- Job: the housing of a control-rod joint. It holds a bearing race and screws into the rod. Datum: the race's centre, with the rod along X and the race's axis along Z.
- Race: 27.04 mm outside (h6), 12.2 wide, 1 mm x 45° chamfers. It must stay tight and be locked both ways.
- Rod: tapped 1/2-20 UNF, right hand. Allow 19 mm of engagement, an 8 mm jam nut and 8 mm of adjustment, all within 70 mm of the datum.
- Grease fitting: 10-32 UNF, thread 4.85 mm long, shoulder 6 mm across, 9.8 mm high. It feeds a groove 5 mm wide round the race's middle. Its 15 mm coupler comes down to 3.6 mm above the seat.
- A bracket stands 20 mm from the datum, opposite the rod.
- Loads: 7.5 kN along X, 2.9 kN along Z on the race.
- Outdoors, wet. 20,000 a year.

The race has to be locked without loose parts, so I roll a lip of the body over each chamfer. That calls for ductile steel: S355, zinc plated. The head is 12.7 mm wide, 0.25 mm proud of the race on each face, and the lips close to 25.9 mm. At 2.9 kN a lip sees 30 MPa in shear.

Everything but the eye, flats and port is round about X, so it is turned from bar. A 33.3 mm head leaves 3.15 mm of wall beside the 27 mm eye, too little for the fitting's thread. The port therefore leans 50 degrees from the shank, where 5.3 mm of metal lie under a 6.5 mm spot face, and the coupler clears the body by 3 mm.

The 11 mm neck lets the thread run out, and the shank ends at 61.9 mm. The 2.9 kN is missed if the shank carries it: the neck bends from 1.9, exposed thread sooner.

CAD program (FreeCAD, mm):

```python
"""Body. Shank along X, eye along Z, with both lips rolled over the race's chamfers."""

from math import asin, cos, radians, sin, sqrt

import FreeCAD as App
import Part
from FreeCAD import Vector

THREAD_D = 12.7
TIP_CHAMFER = 0.9
HEAD_D, HEAD_W = 33.3, 12.7
FLANK_R = 27  # the arc from the head's equator to the neck
NECK_D, NECK_R = 11, 2
SHANK_END, SHANK_THREAD = 61.9, 38.1
EYE_D = 27  # after plating
STAKE_D, TRACK_D, TRACK_DEPTH = 25.9, 28.2, 0.1  # on each face, the lip that is rolled over the race, and the roller's track
PORT_X, PORT_ANGLE = 4.8, 50  # where the grease port's axis crosses the shank's, and how steeply
PORT_SEAT, SPOT_D = 15.2, 6.5  # the fitting's spot face, along that axis
PORT_D = 4.83
RACE_W = 12.2
RACE_CHAMFER = 1  # the eye's lips lie on it, and leave a groove round the race's face
RACE_PRESS = 0.04  # of the ground race in the plated eye, on diameter and at most
THREAD_FROM = SHANK_END - SHANK_THREAD
PORT_DIR = Vector(cos(radians(PORT_ANGLE)), sin(radians(PORT_ANGLE)), 0)


def body_outline():
    """Half the turned section: dome, flank, neck and shank."""
    head, neck, crest = HEAD_D / 2, NECK_D / 2, THREAD_D / 2
    flank_y = head - FLANK_R  # the flank's centre, below the axis
    rise = neck + NECK_R - flank_y
    foot_x = sqrt((FLANK_R + NECK_R) ** 2 - rise**2)  # where the neck's fillet ends
    share = FLANK_R / (FLANK_R + NECK_R)
    half_sweep = asin(foot_x / (FLANK_R + NECK_R)) / 2  # of the flank and of the neck's fillet
    middle = Vector(sin(half_sweep), cos(half_sweep), 0)

    back, top = Vector(-head, 0, 0), Vector(0, head, 0)
    joint = Vector(foot_x * share, flank_y + rise * share, 0)
    foot = Vector(foot_x, neck, 0)
    dome = Part.Arc(back, Vector(-head / sqrt(2), head / sqrt(2), 0), top)
    flank = Part.Arc(top, Vector(0, flank_y, 0) + middle * FLANK_R, joint)
    fillet = Part.Arc(joint, Vector(foot_x, neck + NECK_R, 0) - middle * NECK_R, foot)
    shank = Part.makePolygon([
        foot,
        Vector(THREAD_FROM, neck, 0),
        Vector(THREAD_FROM + crest - neck, crest, 0),
        Vector(SHANK_END - TIP_CHAMFER, crest, 0),
        Vector(SHANK_END, crest - TIP_CHAMFER, 0),
        Vector(SHANK_END, 0, 0),
        back,
    ])
    return Part.Wire([dome.toShape(), flank.toShape(), fillet.toShape()] + shank.Edges)


eye, lip, face = EYE_D / 2, STAKE_D / 2, HEAD_W / 2
root, track = (RACE_W + RACE_PRESS) / 2 - RACE_CHAMFER, face - TRACK_DEPTH

body = Part.Face(body_outline()).revolve(Vector(0, 0, 0), Vector(1, 0, 0), 360)

# the head's flats; the slabs stop short of the thread
for z in (face, -face - HEAD_D):
    slab = Part.makeBox(2 * THREAD_FROM, 2 * HEAD_D, HEAD_D, Vector(-THREAD_FROM, -HEAD_D, z))
    body = body.cut(slab)

half = [(eye, root), (lip, root + eye - lip), (lip, track), (TRACK_D / 2, track), (TRACK_D / 2, face), (0, face)]
points = [Vector(x, 0, z) for x, z in half + [(x, -z) for x, z in reversed(half)]]
bore = Part.Face(Part.makePolygon(points + points[:1])).revolve(Vector(0, 0, 0), Vector(0, 0, 1), 360)
body = body.cut(bore)

port_start = Vector(PORT_X, 0, 0)
spot = Part.makeCylinder(SPOT_D / 2, SPOT_D, port_start + PORT_DIR * PORT_SEAT, PORT_DIR)
port = Part.makeCylinder(PORT_D / 2, PORT_SEAT, port_start, PORT_DIR)
body = body.cut(spot).cut(port)

result = body
Part.show(result)
```
